- Seals a signal receptacle on the neck of a cast encoder cover against coolant splash (IP65).
- Receptacle: flange 38.1 square, four M3 screws on a 29.4 square, round back 27 across passing down into the neck.
- Neck face: 40.5 x 39, with a cross-shaped opening whose arms are 34 long and 22.4 wide, centred on the receptacle.
- Round each screw a metal stop, 5.2 across and 1.5 high, touches the flange. It sets the gap and carries the earth, so it must stay bare.
- Near 97 °C, some oil.
- 12,000 a year.

A flat seal in a fixed gap of 1.5 can be die-cut from sheet. I take 2 mm nitrile, which the stops squeeze by a quarter. It stands oil and costs little, but 97 °C is close to its limit, so hardening must be tested.

The outline is 39 square with 4 mm corners, as large as the neck allows. At the ends of the cross the sealing band is narrow, from 17 out to the flange's edge at 19.05, about 2 wide.

The middle hole is 31.4 across and clears the 27 back by 2.2 all round. The screw holes are 5.6, so the rubber never creeps onto the 5.2 stops. They leave 2.0 to the outer edge and 2.3 to the middle hole, enough for a steel-rule die to cut without tearing.

The model, in CadQuery:

```python
"""Signal gasket."""

import cadquery as cq

GASKET_T = 2
GASKET_HOLE = 5.6
SIGNAL = dict(flange=38.1, holes=29.4, hole=3.2, t=3.2, d=31.75, bore=27.3, top=21.7, back_d=27, back=5, pin=1.6, cup=2.6, setback=6, screw=10)


def square(side):
    return [(a * side / 2, b * side / 2) for a, b in ((1, 1), (-1, 1), (-1, -1), (1, -1))]


shell = SIGNAL

margin = 4.8
gasket = (
    cq.Workplane("XY")
    .box(shell["holes"] + 2 * margin, shell["holes"] + 2 * margin, GASKET_T, centered=(True, True, False))
    .edges("|Z")
    .fillet(4)
    .faces(">Z")
    .workplane(origin=(0, 0, GASKET_T))
    .hole(shell["holes"] + 2)
    .faces(">Z")
    .workplane(origin=(0, 0, GASKET_T))
    .pushPoints(square(shell["holes"]))
    .hole(GASKET_HOLE)
)

result = gasket
```
